Close the two ends of a sheet-steel starter enclosure with one common part; 600 a year.

The enclosure's trough is 146 mm high and 98 mm deep outside, with its two back corners bent to a 3 mm outside radius. The part is welded across the trough's end and to a flat rim at the front, and the joint must keep out dust to IP54.

Cables enter here. Each end takes one M12 gland, whose nut is 15 mm across flats, and one M20 fitting, whose nut is 24 mm across flats. The nuts are tightened from inside with a spanner. The face of the mounting plate inside lies 9.5 mm from the back's outer face, and the lid's inner face 102 mm from it.

A flat laser-cut blank of 1.5 mm DC01 is enough, since it is welded along all four edges. It has the trough's full outline, 146 × 98 mm with 3 mm radii at the back corners, so the weld runs on an outside edge that can be reached all round.

Both entries lie 55 mm from the back, midway between mounting plate and lid, so cables come in clear of either. The M12 hole is 12.5 mm and sits 40 mm above the middle. The M20 hole is 20.5 mm and sits 27 mm below it.

That leaves about 44 mm between the nuts' corners and more than 20 mm to the top and bottom walls for a spanner. The blank is the same from both faces, so one part fits either end. It is powder-coated with the box.

The part in OpenSCAD (millimetres):

```openscad
// Box end.
// Its x runs up, and its y from the box's back toward the lid.

$fn = 96;

GUARD_T = 1.5;
BOX_H = 146;
BOX_DEPTH = 100;
LID_T = 2;
BOX_WALL_H = BOX_DEPTH - LID_T;
GLAND_DY = 55;
GLAND_HIGH = 40;
GLAND_LOW = -27;
SMALL_ENTRY = 12;
LARGE_ENTRY = 20;

CORNER_R = 2 * GUARD_T;

module outline() {
    hull() {
        for (side = [-1, 1])
            translate([side * (BOX_H / 2 - CORNER_R), CORNER_R])
                circle(r = CORNER_R);
        translate([-BOX_H / 2, CORNER_R])
            square([BOX_H, BOX_WALL_H - CORNER_R]);
    }
}

module box_end() {
    linear_extrude(height = GUARD_T)
        difference() {
            outline();
            for (entry = [[GLAND_HIGH, SMALL_ENTRY], [GLAND_LOW, LARGE_ENTRY]])
                translate([entry[0], GLAND_DY])
                    circle(d = entry[1] + 0.5);
        }
}

box_end();
```
